- We need a reinforcement for the side walls of a switch box, where a spring-driven mechanism pivots. There is one on each wall, facing each other, and the walls are 1.5 mm steel.
- Datum: the first pivot. The second is 44.4 mm along at the same height. A stop post stands 22 mm directly below the second.
- Each pivot post has a 7 mm pilot, 2.8 mm long, and is drawn against this part by an M5 screw through the wall. The stop post has a 10 mm spigot, also 2.8 mm long, and is welded to this part.
- The second pivot takes up to about 400 N: 157 N of spring and 268 N from the stop, 42° apart. The stop takes 268 N plus shock, 11 mm off this part's face.
- A moving arm passes 4.5 mm from the wall.
- On the right wall a lever swings flat against the wall between the pivots, down to 2.5 mm above the line joining them.
- Dry indoor use; 3,000 a year.

Two pivots and a stop must keep their places on a wall too thin to hold them. A flat plate of 3 mm S355, laser-cut and welded to the wall, carries all three, so their spacing comes from one cut and not from assembly. It is powder-coated with the box.

- **Thickness:** 3 mm is 0.2 mm more than the pilots, so each post seats on its shoulder before the pilot can reach the wall. It also leaves 1.5 mm to the moving arm.
- **Pivot holes:** 7.1 mm. Powder, at 0.06 mm or more a side, would close them to less than the 7 mm pilots, so both must be plugged for coating. The second pivot's 400 N on 7 x 2.8 mm is 20 MPa.
- **Stop:** 268 N x 11 mm tries to rock the post with 2.9 N·m. The plate runs 12 mm beyond the stop's centre, below and to the far side, and spreads that over the wall.
- **Top edge:** it follows the line of the pivots and rises only in 18 mm rounds about them. A straight edge at the height of the rounds would foul the lever.

Being flat, one shape serves both walls.

CAD program (FreeCAD, mm):

```python
"""Post plate.

Drawn from the lower corner of the side wall, with x along the wall and y up it.
The first pivot is at x = 204.5, y = 117.
"""

import math

import FreeCAD as App
import Part
from FreeCAD import Vector

THICK = 3
FLOOR = 60  # height of the box's underside
HEAD_Y, CRANK_Z = 229.5, FLOOR + 117
BAIL_Y = HEAD_Y - 25
SWING = 14.5
ROD_R = 20
SECTOR_R = 22
CRANK_Y = HEAD_Y + ROD_R * math.cos(math.radians(SWING))
POST_D = 10
PILOT_D = 7


def line(a, b):
    return Part.LineSegment(Vector(*a), Vector(*b)).toShape()


def arc(x, y, r, start, end):
    """An arc about (x, y), between two angles in degrees."""
    points = []
    for angle in (start, (start + end) / 2, end):
        a = math.radians(angle)
        points.append(Vector(x + r * math.cos(a), y + r * math.sin(a), 0))
    return Part.Arc(*points).toShape()


POSTS = [(y, CRANK_Z - FLOOR) for y in (BAIL_Y, CRANK_Y)]

z = CRANK_Z - FLOOR
x0, y0 = BAIL_Y - 12, z - SECTOR_R - 12
x1 = CRANK_Y + 12
r = 3
boss_r = 18 / 2

# The rounds about the posts run straight into the plate's upper corners
outline = Part.Wire([
    line((x0 + r, y0), (x1 - r, y0)),
    arc(x1 - r, y0 + r, r, -90, 0),
    line((x1, y0 + r), (x1, z - r)),
    arc(x1 - r, z - r, r, 0, 90),
    arc(CRANK_Y, z, boss_r, 0, 180),
    line((CRANK_Y - boss_r, z), (BAIL_Y + boss_r, z)),
    arc(BAIL_Y, z, boss_r, 0, 180),
    arc(x0 + r, z - r, r, 90, 180),
    line((x0, z - r), (x0, y0 + r)),
    arc(x0 + r, y0 + r, r, 180, 270),
])
plate = Part.Face(outline).extrude(Vector(0, 0, THICK))

holes = [Part.makeCylinder((PILOT_D + 0.1) / 2, THICK + 2, Vector(x, y, -1))
         for x, y in POSTS]
holes.append(Part.makeCylinder((POST_D + 0.1) / 2, THICK + 2,
                               Vector(CRANK_Y, z - SECTOR_R, -1)))

result = plate.cut(holes)
Part.show(result)
```
